A suction manifold is screwed up against the flat underside of a plastic well, and the joint between them must hold air.

- Manifold rim: a flat rounded rectangle, 119 × 185 mm outside with 20.5 mm corners, and 5 mm wide all round
- Gap between the rim and the well: 2 mm, fixed by the manifold's own posts
- Suction inside: up to 18 kPa; the air may be damp
- Both faces are moulded and may be slightly wavy
- The manifold comes off for service, and the seal should stay on it
- 4,000 a year

The posts set the gap, so the screws can't crush the seal, and its free thickness and firmness decide how hard it presses. I take 3 mm soft closed-cell EPDM foam; open cells, squeezed so little, would let air through and soak up the damp. In the 2 mm gap it is squeezed by a third, which leaves it enough spring to follow wavy mouldings.

The ring covers the whole rim: 119 × 185 mm outside, 109 × 175 mm inside, 5 mm wide. A narrower ring would be harder to lay straight, and a wider one would hang into the air path.

It is cut in one piece on a steel-rule die, so there is no butt joint at a corner to leak. An adhesive face holds it on the manifold when that is taken off.

CAD program (CadQuery, mm):

```python
"""Manifold gasket."""

import cadquery as cq

INNER_WALL = 2.5


def manifold_plan(inset):
    return (
        cq.Sketch()
        .rect(114 - 2 * inset, 180 - 2 * inset)
        .vertices()
        .fillet(18 - inset)
        .reset()
    )


plane = cq.Workplane("XY", origin=(73, -58, 0))

gasket = plane.placeSketch(manifold_plan(-2.5)).extrude(3)
gasket = gasket.cut(plane.placeSketch(manifold_plan(INNER_WALL)).extrude(3))

result = gasket
```
